A timer's dial is read against this plate, which also shuts in the gears behind it. Datum: dial axis, z = 0 at the plate's face, forward positive, mm.

- Frame recess 46.8 x 45.2, floor at z -1. Its inner floor, z -5.2 to -7, has slots 3.2 wide at x ±9, from 17.7 to 19.4 above and below the axis.
- Scale: 250 degrees, symmetrical about the top, 60 divisions; pointer tip at radius 17.5.
- Seven numerals at radius 13, evenly over the scale, each 3 wide at most.
- Unit symbol at (0,-14), mode letter at (17,20.2), lamps at (-16,18.6) and (-20,14.6).
- Screwdriver heads, diameter 4.2, at (±17.2,-17.2) and (17,16.2); shaft 6.
- Dial lugs: 12 degrees wide, 38 degrees either side of the pointer, radius 17.9 to 19.15, z 0.4 to 1.6. Stop them 5 degrees past each scale end.
- Pointer hub's back at z 0.6; a push must reach the frame's 8.4 boss behind.
- A 0.1 film covers the face; no 1 mm wire may get past the plate. 100,000 a year.

Ticks, windows, dial stop and fixings all fit in one injection moulding of PC-ABS V0, 46.6 x 45 x 1 mm. The ticks are engraved 0.15 mm deep, every fifth one longer, so they cannot shift against the windows as a separate print could.

Four legs, 1 mm thick, snap through the floor. Their barbs bend 0.4 mm over 6.1 mm, or 1.6% strain, once at assembly. Two mould slides form the barbs.

The dial's lugs need a stop at the bottom of the scale: a post 12 degrees wide that rises to z 1.3 and overlaps them by 0.9 mm. A collar round the shaft, 8.4 mm across and 0.4 mm high, stands 0.2 mm behind the pointer, so a push that closes this gap goes through it into the boss. Selector holes are 4.5 mm, 0.15 mm clear a side, to keep wires out.

The part in CadQuery (millimetres):

```python
"""Scale plate."""

import math

import cadquery as cq

DRAFT = 0.5
PLAY = 0.1  # a side, between moulded pieces
END_PLAY = 0.2  # along the axis, at latches and behind what is trapped


def polar(radius, angle):
    return radius * math.cos(math.radians(angle)), radius * math.sin(math.radians(angle))


PLATE_W, PLATE_H, PLATE_T, SHAFT_HOLE, HEAD_HOLE = 46.6, 45, 1, 6.6, 4.5
FILM_T = 0.1
CLIP_X, CLIP_Y, CLIP_W, CLIP_T, CLIP_BARB, CLIP_TIP = 9, 19.3, 3, 1, 0.5, 1.8  # four legs snap through the frame's floor
SWEEP, DIVISIONS, LONG_EVERY, TICK_R, TICK, LONG_TICK, TICK_DEEP = 250, 60, 5, 18, (1.6, 0.25), (2.3, 0.4), 0.15
WINDOW_R, WINDOWS, WINDOW = 13, 7, (3.5, 2.8)
UNIT_WINDOW_AT, UNIT_WINDOW = (0, -14), (5, 3.6)
SCALE_AT, UNIT_AT, MODE_AT = (-17.2, -17.2), (17.2, -17.2), (17, 16.2)
MODE_WINDOW_AT, MODE_WINDOW = (MODE_AT[0], MODE_AT[1] + 4), (3.4, 2.4)
LAMP_WINDOWS, LAMP_WINDOW = [(-16, 18.6), (-20, 14.6)], (4, 2)
BACK_Z = -7
BOSS_D = 8.4
DIAL_R = 19.5
DIAL_WALL = 1.6
DIAL_Z = 1.6
RIB_DEEP = 0.3
STOP_ARC = 12
STOP_H = 1.2
POINTER_T = 1
DIAL_ANGLE = 90 - SWEEP / 2


def dial_stop(angle):
    """Outline of a stop under the dial's skirt, centred on `angle`."""
    outer, inner = DIAL_R - RIB_DEEP - 0.05, DIAL_R - DIAL_WALL
    start, end = angle - STOP_ARC / 2, angle + STOP_ARC / 2
    return (
        cq.Workplane("XY")
        .moveTo(*polar(inner, start))
        .lineTo(*polar(outer, start))
        .threePointArc(polar(outer, angle), polar(outer, end))
        .lineTo(*polar(inner, end))
        .threePointArc(polar(inner, angle), polar(inner, start))
        .close()
    )


plate = (
    cq.Workplane("XY")
    .rect(PLATE_W, PLATE_H)
    .circle(SHAFT_HOLE / 2)
    .pushPoints([MODE_WINDOW_AT])
    .rect(*MODE_WINDOW)
    .pushPoints(LAMP_WINDOWS)
    .slot2D(*LAMP_WINDOW)
    .pushPoints([SCALE_AT, UNIT_AT, MODE_AT])
    .circle(HEAD_HOLE / 2)
    .extrude(-PLATE_T)
)
windows = (
    cq.Workplane("XY")
    .polarArray(WINDOW_R, DIAL_ANGLE, SWEEP, WINDOWS, rotate=False)
    .rect(*WINDOW)
    .extrude(-PLATE_T)
    .edges("|Z")
    .fillet(0.5)
)
unit_window = (
    cq.Workplane("XY")
    .center(*UNIT_WINDOW_AT)
    .rect(*UNIT_WINDOW)
    .extrude(-PLATE_T)
    .edges("|Z")
    .fillet(0.5)
)
plate = plate.cut(windows).cut(unit_window)

for every, tick in ((1, TICK), (LONG_EVERY, LONG_TICK)):
    ticks = (
        cq.Workplane("XY")
        .polarArray(TICK_R - tick[0] / 2, DIAL_ANGLE, SWEEP, DIVISIONS // every + 1)
        .rect(*tick)
        .extrude(-TICK_DEEP)
    )
    plate = plate.cut(ticks)

plate = plate.union(dial_stop(-90).extrude(FILM_T + STOP_H))

# collar under the pointer: a push on the dial goes into the frame
collar = (
    cq.Workplane("XY")
    .circle(BOSS_D / 2)
    .circle(SHAFT_HOLE / 2)
    .extrude(DIAL_Z - POINTER_T - END_PLAY)
)
plate = plate.union(collar)

# snap legs
legs = (
    cq.Workplane("XY", origin=(0, 0, -PLATE_T))
    .rarray(2 * CLIP_X, 2 * CLIP_Y - CLIP_T, 2, 2)
    .rect(CLIP_W, CLIP_T)
    .extrude(BACK_Z - PLAY - CLIP_TIP + PLATE_T, taper=DRAFT)
)
plate = plate.union(legs)

barb = (
    cq.Workplane("YZ", origin=(0, CLIP_Y, BACK_Z - PLAY))
    .polyline([(-0.2, 0), (-0.2, -CLIP_TIP), (CLIP_BARB, -0.4), (CLIP_BARB, 0)])
    .close()
    .extrude(CLIP_W / 2 - PLAY, both=True)
)
for turn in (0, 180):
    for along in (-CLIP_X, CLIP_X):
        plate = plate.union(barb.translate((along, 0, 0)).rotate((0, 0, 0), (0, 0, 1), turn))

result = plate
```
